- Holds the rear of a removable cabinet lid to the rear wall.
- Datum: the lid sheet's underside, at the middle of the cabinet's width.
- The part is fixed to the lid's underside and hangs down against the inner face of the rear wall.
- The wall is 1.9 mm thick, and its upper edge lies 27 mm below the datum. It has three 5.5 mm holes for M4 screws, 34 mm below the datum, at −160, 0 and +160 mm.
- The screws go in from outside; once the lid is on, a hand gets behind them only through the door in a side wall, up to 385 mm in and past the wiring.
- Room: the side walls leave 440 mm of width. Nuts of an air outlet begin about 65 mm below the datum.
- Load: the lid's own weight when it is knocked or pulled.
- 150 a year.

Loose nuts behind the wall would have to be held at arm's length through the door, so I put the thread in this part. I make it a plain strip of mild steel 4.76 mm thick, which gives an M4 screw almost seven turns and needs no insert. It is welded to the lid.

The strip is 42 mm high. That reaches the screws 34 mm down and leaves 8 mm of metal below their centres, while staying well above the outlet's nuts. At 380 mm long it runs 30 mm past the outer screws and keeps clear of the cabinet's corners.

The wall's 5.5 mm holes leave the M4 screws room for welding errors in lid and shell, so the threads can sit at their nominal places. The blank is laser-cut, and the three holes are drilled and tapped. It needs no bend, since the lid itself stiffens the upper edge.

The part in build123d (millimetres):

```python
"""Rear lip. The origin is the middle of its lower edge, on the face toward the rear wall; x points into the cabinet and z up, so the lid's underside lies at z = 41.96."""

import functools
from typing import NamedTuple
from build123d import *

PX = (1, 0, 0)
SKIN_T = 1.9
SHEET_T = 3.04
BAND_T = 4.76
CORE = {3: 2.5, 4: 3.3, 5: 4.2, 6: 5, 8: 6.8, 10: 8.5, 12: 10.2, 14: 12.5, 16: 14}
DRILL_POINT = 0.3  # height of a 118 degree point, in diameters
REAR = -670
TOP = 925
LID_SCREW_Z = 888
LIP_Z = 880
REAR_LIP_L = 380
REAR_IN = REAR + 2 * SKIN_T
LID_Z = TOP - SHEET_T


class Bore(NamedTuple):
    """A drilled hole. thread: its tapped length; sink: a countersink's diameter; head and seat: a counterbore's diameter and depth."""

    at: tuple
    along: tuple
    d: float
    depth: float
    through: bool = True
    tap: int = 0
    thread: float = 0
    sink: float = 0
    head: float = 0
    seat: float = 0
    ream: bool = False


def on_x(x, points):
    return [(x, y, z) for y, z in points]


def grid(us, vs):
    return [(u, v) for u in us for v in vs]


def pair(half, middle=0):
    return (middle - half, middle + half)


def row(middle, pitch, count):
    return [middle + pitch * (k - (count - 1) / 2) for k in range(count)]


def tapped(m, points, along, depth):
    return [Bore(p, along, CORE[m], depth, tap=m, thread=depth) for p in points]


def about(origin, bores):
    """The bores in the coordinates of a piece whose origin lies there."""
    return [b._replace(at=tuple(u - v for u, v in zip(b.at, origin))) for b in bores]


def facing(at, way, x_way=None):
    """The place of a piece whose z axis points that way."""
    return Location(Plane(at, x_dir=x_way, z_dir=way))


def turned(profile):
    """A body of revolution about z, from (diameter, z) corners."""
    with BuildPart() as body:
        with BuildSketch(Plane.XZ):
            Polygon(*[(d / 2, z) for d, z in profile], align=None)
        revolve(axis=Axis.Z)
    return body.part


@functools.cache
def bore_room(bore):
    mouth = [(bore.d, 0)]
    if bore.sink:
        mouth = [(bore.sink, 0), (bore.d, (bore.sink - bore.d) / 2)]
    if bore.head:
        mouth = [(bore.head, 0), (bore.head, bore.seat), (bore.d, bore.seat)]
    if bore.tap and bore.thread < bore.depth:
        mouth = [(bore.tap, 0), (bore.tap, bore.thread), (bore.d, bore.thread)]
    elif bore.tap:
        return turned([(0, 0), (bore.tap, 0), (bore.tap, bore.depth), (0, bore.depth)])
    return turned([(0, 0), *mouth, (bore.d, bore.depth), (0, bore.depth + (0 if bore.through else DRILL_POINT * bore.d))])


def drill(bores):
    kinds = {}
    for bore in bores:
        kinds.setdefault(bore._replace(at=None, along=None), []).append(facing(bore.at, bore.along))
    for kind, places in kinds.items():
        with Locations(*places):
            add(bore_room(kind), mode=Mode.SUBTRACT)


def box(xs, ys, zs, mode=Mode.ADD):
    with Locations((sum(xs) / 2, sum(ys) / 2, sum(zs) / 2)):
        Box(abs(xs[1] - xs[0]), abs(ys[1] - ys[0]), abs(zs[1] - zs[0]), mode=mode)


REAR_LID_SCREWS = grid(row(0, 160, 3), [LID_SCREW_Z])
REAR_LIP_AT = (REAR_IN, 0, LIP_Z)
REAR_LIP_HOLES = about(REAR_LIP_AT, tapped(4, on_x(REAR_IN, REAR_LID_SCREWS), PX, BAND_T))

with BuildPart() as lip:
    box((0, BAND_T), pair(REAR_LIP_L / 2), (0, LID_Z - LIP_Z))
    drill(REAR_LIP_HOLES)

result = lip.part
```
